Three parallel bars, one for each phase, join three 10 kV switches that stand side by side.

- Each bar lies on three round copper terminals, 32 mm across with flat tops and M10 threads. They stand in line at 0, 500 and 1000 mm.
- The phases are 190 mm apart, side by side at one height.
- Current: 630 A lasting; 25 kA for 2 s in a fault, with a first peak of 62.5 kA.
- 75 kV impulse: keep 125 mm of air to earthed steel. The nearest edge lies 140 mm sideways from an outer bar's centre line.
- Closed, damp bay; the joints must stay good for years without care.
- 900 bars a year.

Heat sets the section and the fault sets how it lies. A 30 x 8 mm copper bar carries 630 A at 2.6 A/mm². In a fault it sees 104 A/mm², which in 2 s warms it by about 140 K if no heat flows away: 104² x 2 x 0.000022 / 0.00345.

At the 62.5 kA peak, neighbouring phases push sideways with some 3.6 N/mm. Over a 500 mm span that is 3.56 x 500² / 8 = 111 N·m at the middle terminal. Laid flat, the bar meets this with its 30 mm width and sees about 97 MPa through the bolt hole. Stood on edge it would see about 350 MPa and bend for good.

The width also leaves 125 mm of air to the nearest steel. The bar ends 15 mm past the outer holes, with corners rounded to 12 mm, since sharp ones would concentrate the field.

The outline and three 11 mm holes are laser-cut together. Tin keeps the bolted faces from oxidising in damp air.

CAD program (CadQuery, mm):

```python
"""HV busbar. The origin is the middle hole's centre on the underside, so the terminals at 0, 500 and 1000 mm lie at x = -500, 0 and 500."""

import cadquery as cq

CLEAR = {4: 4.5, 5: 5.5, 6: 6.6, 8: 9, 10: 11, 12: 13.5, 16: 18}
HV_BAY = 500
HV_BAR = (30, 8)

result = (
    cq.Workplane("XY")
    .rect(2 * HV_BAY + HV_BAR[0], HV_BAR[0])
    .extrude(HV_BAR[1])
    .edges("|Z")
    .fillet(12)
    .faces(">Z")
    .workplane(origin=(0, 0, HV_BAR[1]))
    .rarray(HV_BAY, 1, 3, 1)
    .hole(CLEAR[10])
)
```
